The nose cap closes the front of a hand rivet setter's barrel and carries its nosepiece. Distances run back from the cap's front face, along the axis.

- Nosepiece: M8 x 0.75 thread, 6.3 mm long; its 11 mm hexagon seats on the front face. A 6 mm tail reaches back to 10.4 mm.
- Barrel: aluminium, starts at 23.5 mm, 27 mm outside, tapped M22 x 1.5 for 20 mm.
- Jaw case: 17 mm across, slides 11.2 mm inside the cap, which guides it. Its nose is 10 mm across with a 45 degree chamfer, and must stop at 7 mm.

Setting a rivet pushes 7 kN from nosepiece to barrel. Users take the cap off with a 15 mm spanner to reach the jaws. Expect dust, knocks and oil. We need 10,000 a year.

The 7 kN should pass as plain compression, so the cap seats on the barrel's end with a shoulder. Between the 22 mm thread and the shoulder's chamfer at 26.2 mm lie 159 mm², which puts 44 MPa on the aluminium. The thread then only holds the cap on. It is 16 mm long, so it can't bottom in the barrel, and has a relief so that the shoulder seats.

The front wall is 7 mm thick. It takes the nosepiece's whole thread, and its inner face stops the jaw case. An 8.2 mm counterbore, 0.5 deep, keeps the thread's edge clear of the hexagon's seat.

Inside, a 17.2 mm bore guides the case with 0.1 mm a side and narrows at 45 degrees to clear its nose. Outside, a 45 degree cone runs from 11.5 to 27 mm, with two flats 15 mm apart.

It is all round work but for the flats, so I turn it from free-cutting 11SMnPb30, mill the flats and blacken it.

The part in FreeCAD (millimetres):

```python
"""Nose cap."""

import FreeCAD as App
import Part
from FreeCAD import Vector

BARREL_D = 27
CAP_L, CAP_TIP_D, CAP_FLATS, CAP_FLAT_L = 23.5, 11.5, 15, 3.8
CAP_THREAD, CAP_PITCH, CAP_SPIGOT, CAP_WALL, CAP_BORE = 22, 1.5, 16, 7, 17.2  # M22 x 1.5
CAP_SINK_D = 8.2
CAP_SINK = 0.5
NOSE_THREAD = 8
CASE_NOSE_D = 10


def turned(profile):
    """A solid of revolution about z, from (radius, z) corners."""
    points = [Vector(r, 0, z) for r, z in profile]
    face = Part.Face(Part.makePolygon(points + points[:1]))
    return face.revolve(Vector(0, 0, 0), Vector(0, 0, 1), 360)


def threaded_end(d, pitch, shoulder, tip, ramp=0):
    """The corners of an outside thread, from its relief at the shoulder to its chamfered tip."""
    way, root = (1 if tip > shoulder else -1), d / 2 - 0.7 * pitch
    return [(root, shoulder), (root, shoulder + way * 1.6 * pitch), (d / 2, shoulder + way * (1.6 * pitch + ramp)), (d / 2, tip - way * 0.7 * pitch), (root, tip)]


CAP_OUTSIDE = [(CAP_TIP_D / 2, 0), (BARREL_D / 2, (BARREL_D - CAP_TIP_D) / 2), (BARREL_D / 2, CAP_L - 0.4), (BARREL_D / 2 - 0.4, CAP_L), *threaded_end(CAP_THREAD, CAP_PITCH, CAP_L, CAP_L + CAP_SPIGOT)]
CAP_INSIDE = [(CAP_BORE / 2, CAP_L + CAP_SPIGOT), (CAP_BORE / 2, CAP_WALL + (CAP_BORE - CASE_NOSE_D - 1) / 2), (CASE_NOSE_D / 2 + 0.5, CAP_WALL), (NOSE_THREAD / 2, CAP_WALL)]

cap = turned([(NOSE_THREAD / 2, CAP_SINK), (CAP_SINK_D / 2, CAP_SINK), (CAP_SINK_D / 2, 0), *CAP_OUTSIDE, *CAP_INSIDE])
flats = [
    Part.makeBox(BARREL_D, BARREL_D, CAP_FLAT_L, Vector(x, -BARREL_D / 2, 0))
    for x in (CAP_FLATS / 2, -CAP_FLATS / 2 - BARREL_D)
]

result = cap.cut(flats)
Part.show(result)
```
